The panel carries four gas taps in the front of an outdoor grill and shows the cook the settings. Datum: bottom middle of its opening, in the plane of the grill's front.

- Opening: 700 wide and 132 high. The side cheeks run 45 back and have pilot holes for 4.2 mm screws, 37 back, at heights 16 and 108.
- Taps: axes at height 65, 73.5 and 220.5 to each side. Their flat fronts lie 20.5 back, each with two M4 threads 15 either side of the axis. Taps and gas pipe hang on the panel.
- Spindles: 6 in diameter, pushed in 3 and turned.
- Knobs: 51 in diameter, each needing a fixed mark above it.
- Rain runs down the front, and the firebox behind is hot.
- 2,500 a year, fitted after coating.

A tray shape answers most of this list. The face lies 19 mm back from the grill's front, with its rear against the taps. Side flanges 26 deep take the screws to the cheeks, and a 20 mm flange stiffens the bottom. The top folds forward instead, by 17 mm, and roofs the recess so that rain drips off ahead of the spindle holes.

The panel is 699 × 131, which leaves 0.5 mm at each edge for the powder coat. It is 1.5 mm galvanised sheet, laser cut and folded.

Each spindle has a 10 mm hole, wide enough not to rub. The tap screws go through 4.5 mm holes. The fixed mark is a 3 mm hole 32 mm above each axis, clear of the knob's 25.5 mm radius. Cut with the rest, it needs no printing and can't wear off.

The part in FreeCAD (millimetres):

```python
"""Control panel. Drawn upright, y to the rear; the origin is in the middle of the face's front at the knobs' height, 19 behind and 65 above the brief's datum. The top folds forward to roof the recess."""

import FreeCAD as App
import Part
from FreeCAD import Vector

WIDTH, DEPTH = 780, 600
CASTOR_H, PLATE_T, BASE_H, SIDE_H, FRAME_H = 135, 4, 40, 588, 172
POST, RECESS = 40, 19
SHEET = 1.5
BEND = 2 * SHEET
OPENING = WIDTH - 2 * POST
BASE_Z = CASTOR_H + PLATE_T
FLOOR_Z = BASE_Z + BASE_H
SEAM_Z = FLOOR_Z + SIDE_H
TOP_Z = SEAM_Z + FRAME_H
PANEL_Y, PANEL_H = RECESS - DEPTH / 2, FRAME_H - POST - 1
FIT_GAP = 0.5  # each side of a coated part that goes in between two others
M4_CLEAR = 4.5
PANEL_SCREWS = [(PANEL_Y + 18, SEAM_Z + z) for z in (16, 108)]  # y, z: a driver passes under and over the taps
KNOB_PITCH, KNOB_Z = 147, TOP_Z - 107
KNOB_XS = [(i - 1.5) * KNOB_PITCH for i in range(4)]
INDEX_R = 32
SPINDLE = 6
TAP_HOLES = 30
SIDES = (-1, 1)


def folded(placement, outer, inner, width):
    """Sheet between its outer and inner faces' points, centred on the placement's XY plane; the inside radius is SHEET."""
    points = [Vector(u, v, -width / 2) for u, v in outer + inner[::-1]]
    profile = Part.Face(Part.makePolygon(points + points[:1]))
    strip = profile.extrude(Vector(0, 0, width))
    for corners, radius in ((outer, BEND), (inner, SHEET)):
        for u, v in corners[1:-1]:
            middle = Vector(u, v, 0)
            edge = min(strip.Edges, key=lambda e: e.CenterOfMass.distanceToPoint(middle))
            strip = strip.makeFillet(radius, [edge])
    strip.Placement = placement
    return strip


x, low = OPENING / 2 - FIT_GAP, SEAM_Z + FIT_GAP - KNOB_Z
high = low + PANEL_H

upright = App.Placement(Vector(0, 0, 0), App.Rotation(Vector(1, 1, 1), 120))  # x, y, z to y, z, x
level = App.Placement(Vector(0, 0, (low + high) / 2), App.Rotation())

bottom = folded(
    upright,
    [(0, high - BEND), (0, low), (20, low)],
    [(SHEET, high - BEND), (SHEET, low + SHEET), (20, low + SHEET)],
    2 * (x - BEND),
)
top = folded(
    upright,
    [(SHEET, low + BEND), (SHEET, high), (2 - RECESS, high)],
    [(0, low + BEND), (0, high - SHEET), (2 - RECESS, high - SHEET)],
    2 * (x - BEND),
)
sides = folded(
    level,
    [(-x, 26), (-x, 0), (x, 0), (x, 26)],
    [(SHEET - x, 26), (SHEET - x, SHEET), (x - SHEET, SHEET), (x - SHEET, 26)],
    PANEL_H - 2 * BEND,
)

holes = []
for kx in KNOB_XS:
    holes.append(Part.makeCylinder((SPINDLE + 4) / 2, SHEET, Vector(kx, 0, 0), Vector(0, 1, 0)))
    for s in SIDES:
        holes.append(Part.makeCylinder(M4_CLEAR / 2, SHEET, Vector(kx + s * TAP_HOLES / 2, 0, 0), Vector(0, 1, 0)))
    holes.append(Part.makeCylinder(3 / 2, SHEET, Vector(kx, 0, INDEX_R), Vector(0, 1, 0)))  # index marks
for y, z in PANEL_SCREWS:
    start = Vector(-WIDTH / 2, y - PANEL_Y, z - KNOB_Z)
    holes.append(Part.makeCylinder(M4_CLEAR / 2, WIDTH, start, Vector(1, 0, 0)))

panel = bottom.fuse(top).fuse(sides).removeSplitter().cut(holes)

result = panel
Part.show(result)
```
